This is the body of a 39 g indoor hovercraft; it traps the air that carries it. Datum: floor under the centre, x right, y aft, z up, in mm.

- Two upright lift motors, 6.0 diameter x 15, at x ±22.8, y -11, top z 20.6. Their 31 mm propellers turn above the deck (z 21) and give 100 Pa. Each motor's lead, two 0.7 mm wires, is held under the deck on its way aft, at (-19.6, 10.6) and (29.6, 10.6), z 13.4.
- A frame foot, 20.4 x 4.0, enters the deck 5.0 deep, front at y 19.2; screws from below at x 0 and ±4.2, leads behind it at x ±8.2. Their plugs, the camera's the largest at 5.5 x 4.0 x 2.8, pass down there before the foot goes in.
- Circuit board: 26 x 26 holes turned 45 degrees about (0, 18.4), seats at z 12.2.
- Cell 14 x 40 x 7, centred at (-1.2, -24.65), underside z 8.2. Its clip, 8 wide at y -32, hooks in at z 17.2, 9.0 either side.
- Cable socket 7.6 x 6 x 4, centred at (30.3, 22, 8).

Loads: 65 N wall hit, 3.5 N on each motor. Limit 115 across. 250 a year, no mould budget.

Without a mould budget, one PETG print carries everything. It is printed deck down, so the ducts, posts and cell bay grow straight off the deck. Only the four struts and the frame socket's floor need support.

The rim encloses 65 cm², so 39 g needs 0.38 / 0.00648 = 59 Pa, well under the fans' 100. The wall is 0.9 mm, two beads, and thickens to 1.35 mm round the 100 mm belly, which meets walls first.

Each motor sits in a split sleeve on two 1.5 x 2.2 mm struts. At 3.5 N downward each sees 1.75 x 16.7 / 1.21 = 24 MPa before rounding. The struts blend into the duct wall, and ties under the deck back their roots.

The foot's socket has 0.15 mm play all round. A 1.8 mm spine ties its floor to the front and rear board posts. The cell's back stop is a buttress of the front post. Barbed arms hold the cable socket, so it lifts out by hand.

The model, in FreeCAD:

```python
"""Hull."""

import math
import FreeCAD as App
import Part
from FreeCAD import Vector

DECK_Z = 21.0
DECK_T = 0.8
WALL = 0.9  # two beads
BELT_T = 1.35  # three beads round the belly, which takes the wall hits
DECK_R, BELLY_R, RIM_R = 47.4, 50.0, 46.5
SHOULDER_R, SHOULDER_Z, BELLY_Z = 49.5, 18.8, 13.0
LIFT_X, LIFT_Y = 22.8, -11.0
MOUTH_R, THROAT_R, DUCT_DEPTH, DUCT_BULGE = 18.0, 16.7, 5.0, 0.3
STRUT_W, STRUT_H, STRUT_ANGLE, STRUT_ROUND, STRUT_BLEND = 1.5, 2.2, 30, 0.45, 1.5
RIB_T = 1.35  # ties, keepers and stops under the deck
WELL_D, WELL_DEPTH = 5.0, 3.2  # the hollow of each board post
POST_D, POST_TAPER, PILOT_D = 4.0, 2.0, 1.2
NOTCH_X, NOTCH_W, NOTCH_L = 8.2, 3.6, 2.2  # ways for the leads behind the frame's foot; with the foot out, each passes a plug
NOTCH_AHEAD = 2.5  # each way runs on under the foot, through the socket's floor, for the camera's wider plug
SLOT_PLAY, SLOT_FLOOR, SPINE_T = 0.15, 1.0, 1.8
LEAD_IN = 0.3
KEEPERS = [(-19.6, 10.6, 15), (29.6, 10.6, 35)]
KEEPER_Z, KEEPER_W, KEEPER_D, KEEPER_THROAT, KEEPER_LIP = 13.4, 4.4, 1.8, 0.6, 1.8
SLEEVE_D, SLEEVE_L, SLEEVE_GAP, SLEEVE_EDGE = 8.4, 8.0, 56, 0.4
SLEEVE_BORE = 5.8  # sprung open 0.2 by the can: 7 N of grip at 10 MPa
LIP_D, LIP_T = 5.3, 0.4  # the shoulder that takes the propeller's pull
FRAME_Y = 19.2
FRAME_DEPTH = 4.0
FOOT_W = 20.4
FOOT_DEPTH = 5.0  # let into the deck
FOOT_SCREW_X = 4.2
FOOT_SCREW_HOLE = 1.6
FOOT_SCREWS = (-FOOT_SCREW_X, 0, FOOT_SCREW_X)
FOOT_SCREW_Z = DECK_Z - FOOT_DEPTH - SLOT_FLOOR
BOARD_PITCH, BOARD_Z, BOARD_TURN = 26.0, 10.5, 45
BOARD_Y = BOARD_PITCH / math.sqrt(2)  # the front post stands at the hull's centre
BOARD_T = 1.0
GROMMET_LIP = 0.7
POST_Z = BOARD_Z + BOARD_T + GROMMET_LIP
POWER_AT = (30.3, 22.0, 8.0)  # the middle of the socket
BT_SOCKET = (6.0, 7.6, 4.0)
FORK_W, FORK_T, FORK_PLAY, FORK_BARB, FORK_TIP, FORK_WEB, FORK_LIP = 5.0, 1.2, 0.1, 0.4, 1.6, 4.2, 0.5
CELL_W = 14.0
BAY_BACK, BAY_L = -3.9, 41.5  # the bay takes cells to 41 long and, under the ducts, to 7.7 thick
CELL_X = -1.2
SADDLE_L, SADDLE_T, SADDLE_Z, SADDLE_PLAY, STOP_W, STOP_Z, NOSE_L = 21.0, 1.7, 11.0, 0.3, 5.0, 12.8, 4.0
SADDLE_HALF = CELL_W / 2 + SADDLE_PLAY + SADDLE_T
GUIDE_T, GUIDE_PROUD, GUIDE_FLARE, GUIDE_L = 0.9, 1.6, 2.2, 5.0  # ribs that steer the clip into its windows
CLIP_Y = -32.0
CLIP_W = 8.0
CLIP_PLAY = 0.2
CATCH_Z = 17.2
SIDES = (-1, 1)
BOARD_PLACE = App.Placement(Vector(0, BOARD_Y, BOARD_Z), App.Rotation(Vector(0, 0, 1), BOARD_TURN))
BOARD_HOLES = [(i * BOARD_PITCH / 2, j * BOARD_PITCH / 2) for i in SIDES for j in SIDES]
POSTS = [BOARD_PLACE.multVec(Vector(x, y, 0)) for x, y in BOARD_HOLES]


def polar(radius, angle):
    return radius * math.cos(math.radians(angle)), radius * math.sin(math.radians(angle))


def block(width, length, low, high, x=0, y=0):
    """A box centred on (x, y), from z = low to z = high"""
    return Part.makeBox(width, length, high - low, Vector(x - width / 2, y - length / 2, low))


def placed(shape, x, y, z, turn=0):
    """A copy turned about z, then moved to (x, y, z)"""
    return shape.rotated(Vector(0, 0, 0), Vector(0, 0, 1), turn).translated(Vector(x, y, z))


def profile(points):
    """A face in the XZ plane through (x, z) corners"""
    return Part.Face(Part.makePolygon([Vector(x, 0, z) for x, z in points + points[:1]]))


def prism(face, width):
    """A face in the XZ plane, thickened evenly to both sides"""
    return face.extrude(Vector(0, width, 0)).translated(Vector(0, -width / 2, 0))


def turned(face, start=-90, arc=360):
    """A solid of revolution about z from a face in the XZ plane; its seam stands at the start angle."""
    solid = face.revolve(Vector(0, 0, 0), Vector(0, 0, 1), arc)
    return solid.rotated(Vector(0, 0, 0), Vector(0, 0, 1), start)


def sleeve():
    """A split sleeve from its lip at z = 0 down; the split looks along +x."""
    bore, outer = SLEEVE_BORE / 2, SLEEVE_D / 2
    section = profile([(LIP_D / 2, 0), (LIP_D / 2, -LIP_T), (bore, -LIP_T), (bore, LEAD_IN - SLEEVE_L), (bore + LEAD_IN, -SLEEVE_L),
                       (outer, -SLEEVE_L), (outer, -SLEEVE_EDGE), (outer - SLEEVE_EDGE, 0)])
    return turned(section, SLEEVE_GAP / 2, 360 - SLEEVE_GAP)


def strut():
    """A rounded bar along +x with its underside at z = 0, blended up into the sleeve and into the duct's wall."""
    inner, outer, high = SLEEVE_D / 2 - 0.1, THROAT_R + WALL / 2, STRUT_H + STRUT_BLEND + 0.5
    lean = math.atan2(high - STRUT_H, MOUTH_R - outer)
    inner_x, outer_x = inner + STRUT_BLEND, outer - STRUT_BLEND * math.tan(lean / 2)  # the centres of the blends

    def blend(x, angle):
        return Vector(x + STRUT_BLEND * math.sin(angle), 0, STRUT_H + STRUT_BLEND * (1 - math.cos(angle)))

    edges = Part.makePolygon([
        blend(inner_x, -math.pi / 2), Vector(inner, 0, high), Vector(0, 0, high), Vector(0, 0, 0), Vector(MOUTH_R + 2, 0, 0),
        Vector(MOUTH_R + 2, 0, high), Vector(MOUTH_R, 0, high), blend(outer_x, lean)]).Edges
    edges.append(Part.Arc(blend(outer_x, lean), blend(outer_x, lean / 2), blend(outer_x, 0)).toShape())
    edges.append(Part.LineSegment(blend(outer_x, 0), blend(inner_x, 0)).toShape())
    edges.append(Part.Arc(blend(inner_x, 0), blend(inner_x, -math.pi / 4), blend(inner_x, -math.pi / 2)).toShape())
    bar = prism(Part.Face(Part.Wire(edges)), STRUT_W)
    # Round the long edges of both flanks
    flanks = []
    for e in bar.Edges:
        c = e.CenterOfMass
        if abs(c.y) > STRUT_W / 4 and 0.1 < c.x < MOUTH_R + 1.9 and c.z < high - 0.1:
            flanks.append(e)
    bar = bar.makeFillet(STRUT_ROUND, flanks)
    root = (SLEEVE_D + SLEEVE_BORE) / 4
    return bar.common(turned(profile([(root, 0), (outer, 0), (MOUTH_R, high), (root, high)])))


def lead_keeper():
    """A tab that hangs from the deck; the lead runs along y through its keyhole at z = 0"""
    tab = block(KEEPER_W, RIB_T, -KEEPER_LIP, DECK_Z - DECK_T - KEEPER_Z)
    throat = block(KEEPER_THROAT, RIB_T, -KEEPER_LIP, 0)
    r = KEEPER_THROAT / 2 + LEAD_IN
    lead_in = prism(profile([(r, -KEEPER_LIP), (0, r - KEEPER_LIP), (-r, -KEEPER_LIP), (0, -r - KEEPER_LIP)]), RIB_T)
    hole = Part.makeCylinder(KEEPER_D / 2, RIB_T, Vector(0, -RIB_T / 2, 0), Vector(0, 1, 0))
    return tab.cut([throat, lead_in, hole])


def power_fork():
    """Two barbed arms that hold the cell's socket up against a blade, whose lips keep it endwise; about the socket's middle"""
    wide, long, high = (size / 2 for size in BT_SOCKET)
    top, inner, tip = DECK_Z - DECK_T - POWER_AT[2], wide + FORK_PLAY, -high - FORK_TIP
    half = [(inner, top - FORK_WEB), (inner, FORK_PLAY - high), (wide - FORK_BARB, -high - FORK_BARB), (inner + LEAD_IN, tip), (inner + FORK_T, tip), (inner + FORK_T, top), (inner, top)]
    arms = [prism(profile([(side * x, z) for x, z in half]), FORK_W) for side in SIDES]
    web = block(2 * inner, RIB_T, top - FORK_WEB, top)
    blade = block(WALL, 2 * (long + FORK_PLAY + WALL), high - FORK_LIP, top)
    fork = web.fuse(arms + [blade])
    return fork.cut(block(WALL, 2 * (long + FORK_PLAY), -high, high))


def saddle():
    """The cell's bay: a front stop and two cheeks, each with a window for the clip between flared guide ribs"""
    under, collar_z = DECK_Z - DECK_T, DECK_Z - DUCT_DEPTH
    front, inner, window = BAY_BACK - BAY_L, SADDLE_HALF - SADDLE_T, CLIP_W / 2 + CLIP_PLAY
    rib = [(window, under), (window, SADDLE_Z + GUIDE_L), (window + GUIDE_FLARE, SADDLE_Z), (window + GUIDE_FLARE + GUIDE_T, SADDLE_Z),
           (window + GUIDE_T, SADDLE_Z + GUIDE_L), (window + GUIDE_T, under)]
    bay = Part.makeBox(2 * SADDLE_HALF, SADDLE_L + RIB_T, under - SADDLE_Z, Vector(-SADDLE_HALF, front - RIB_T, SADDLE_Z))
    reach = SADDLE_HALF + GUIDE_PROUD
    ribs = []
    for side in SIDES:
        wire = Part.makePolygon([Vector(-reach, CLIP_Y + side * y, z) for y, z in rib + rib[:1]])
        ribs.append(Part.Face(wire).extrude(Vector(2 * reach, 0, 0)))
    bay = bay.fuse(ribs)
    # The room for the cell, with a lead-in
    room = [(inner, under), (inner, SADDLE_Z + LEAD_IN), (inner + LEAD_IN, SADDLE_Z)]
    room += [(-x, z) for x, z in reversed(room)]
    bay = bay.cut(profile(room).extrude(Vector(0, BAY_L, 0)).translated(Vector(0, front, 0)))
    bay = bay.cut(block(2 * SADDLE_HALF, 2 * window, CATCH_Z, under, 0, CLIP_Y))
    # A rib over the cell's nose keeps its tail from dropping
    return bay.fuse(Part.makeBox(SPINE_T, NOSE_L, under - collar_z, Vector(-SPINE_T / 2, front, collar_z)))


under, collar_z = DECK_Z - DECK_T, DECK_Z - DUCT_DEPTH

# Deck and barrel wall, with a belt inside the belly
bodies = []
for top, inset, rim in (((DECK_R, DECK_Z), 0, RIM_R), ((DECK_R - WALL / 2, under), WALL, RIM_R - 1.2 * WALL)):
    belly_r, shoulder_z = BELLY_R - inset, SHOULDER_Z - inset / 3
    start, belly, foot = Vector(top[0], 0, top[1]), Vector(belly_r, 0, BELLY_Z), Vector(rim, 0, 0)
    shoulder = Part.BezierCurve()
    shoulder.setPoles([belly, Vector(belly_r, 0, shoulder_z), Vector(SHOULDER_R - inset, 0, shoulder_z), start])
    # The lower arc leaves the belly straight down
    half_angle = math.atan2(belly_r - rim, BELLY_Z)
    arc_r = BELLY_Z / math.sin(2 * half_angle)
    middle = Vector(belly_r - arc_r * (1 - math.cos(half_angle)), 0, BELLY_Z - arc_r * math.sin(half_angle))
    edges = Part.makePolygon([start, Vector(0, 0, top[1]), Vector(0, 0, 0), foot]).Edges
    edges += [Part.Arc(foot, middle, belly).toShape(), shoulder.toShape()]
    face = Part.Face(Part.Wire(edges))
    if inset:
        belt_r = BELLY_R - BELT_T
        face = face.common(profile([(-belt_r, -DECK_Z), (belt_r, -DECK_Z), (belt_r, DECK_Z), (-belt_r, DECK_Z)])).Faces[0]
    bodies.append(turned(face, 45))
hull = bodies[0].cut(bodies[1])
hull = hull.fuse(placed(saddle(), CELL_X, 0, 0))

# The cell's back stop, a buttress of the front post
post_y = min(post.y for post in POSTS)
hull = hull.fuse(Part.makeBox(STOP_W, post_y - BAY_BACK, under - STOP_Z, Vector(-STOP_W / 2, BAY_BACK, STOP_Z)))

# Socket for the frame's foot, with three screw holes in its floor; a spine as deep as the socket ties that floor to the front and rear posts
slot_w, slot_l, slot_y = FOOT_W + 2 * SLOT_PLAY, FRAME_DEPTH + 2 * SLOT_PLAY, FRAME_Y + FRAME_DEPTH / 2
hull = hull.fuse(block(SPINE_T, 2 * (BOARD_Y - post_y), FOOT_SCREW_Z, under, 0, BOARD_Y))
hull = hull.fuse(block(slot_w + 2 * WALL, slot_l + 2 * WALL, FOOT_SCREW_Z, under, 0, slot_y))
hull = hull.cut(block(slot_w, slot_l, DECK_Z - FOOT_DEPTH, DECK_Z, 0, slot_y))
hull = hull.cut([Part.makeCylinder(FOOT_SCREW_HOLE / 2, SLOT_FLOOR, Vector(x, slot_y, FOOT_SCREW_Z)) for x in FOOT_SCREWS])
notch_y = slot_y + slot_l / 2 - NOTCH_AHEAD
hull = hull.cut([Part.makeBox(NOTCH_W, NOTCH_AHEAD + NOTCH_L, DECK_Z - FOOT_SCREW_Z, Vector(side * NOTCH_X - NOTCH_W / 2, notch_y, FOOT_SCREW_Z))
                 for side in SIDES])

# Two ties between the ducts back the struts' roots
reach, spread = polar(THROAT_R + WALL / 2, STRUT_ANGLE)
hull = hull.fuse([block(2 * (LIFT_X - reach + RIB_T), RIB_T, collar_z, under, 0, LIFT_Y + side * spread) for side in SIDES])

# Two bell-mouthed ducts, each with a motor sleeve on a V of struts
waist = ((MOUTH_R + THROAT_R) / 2 - DUCT_BULGE, DECK_Z - DUCT_DEPTH / 2)


def duct(wall, start):
    """The duct's room, grown by a wall"""
    mouth, throat = Vector(MOUTH_R + wall, 0, DECK_Z), Vector(THROAT_R + wall, 0, collar_z)
    edges = Part.makePolygon([mouth, Vector(0, 0, DECK_Z), Vector(0, 0, collar_z), throat]).Edges
    edges.append(Part.Arc(throat, Vector(waist[0] + wall, 0, waist[1]), mouth).toShape())
    return turned(Part.Face(Part.Wire(edges)), start)


for side in SIDES:
    x = side * LIFT_X
    outward = 90 - side * 90
    # The wall's seam is buried in a tie
    hull = hull.fuse(placed(duct(WALL, outward + 180 + STRUT_ANGLE - 2), x, LIFT_Y, 0))
    hull = hull.cut(placed(duct(0, outward), x, LIFT_Y, 0))
    hull = hull.fuse([placed(strut(), x, LIFT_Y, collar_z, outward + 180 + turn) for turn in (-STRUT_ANGLE, STRUT_ANGLE)])
    hull = hull.fuse(placed(sleeve(), x, LIFT_Y, DECK_Z, outward))

# Four hollow board posts, open to the deck
well_z, well_r = DECK_Z - WELL_DEPTH, WELL_D / 2
post = turned(profile([(0, under), (0, POST_Z), (POST_D / 2, POST_Z), (POST_D / 2, well_z - POST_TAPER), (well_r + WALL, well_z - WALL / 2),
                       (well_r + WALL, under)]))
hollow = turned(profile([(0, DECK_Z), (0, POST_Z), (PILOT_D / 2 + LEAD_IN, POST_Z), (PILOT_D / 2, POST_Z + LEAD_IN), (PILOT_D / 2, well_z - POST_TAPER),
                         (well_r, well_z), (well_r, DECK_Z - LEAD_IN / 2), (well_r + LEAD_IN / 2, DECK_Z)]))
hull = hull.fuse([placed(post, at.x, at.y, 0) for at in POSTS])
hull = hull.cut([placed(hollow, at.x, at.y, 0) for at in POSTS])

# Holders for the lift leads and the cell's connector
hull = hull.fuse([placed(lead_keeper(), x, y, KEEPER_Z, turn) for x, y, turn in KEEPERS])
hull = hull.fuse(placed(power_fork(), *POWER_AT, 90))

result = hull.removeSplitter()
Part.show(result)
```
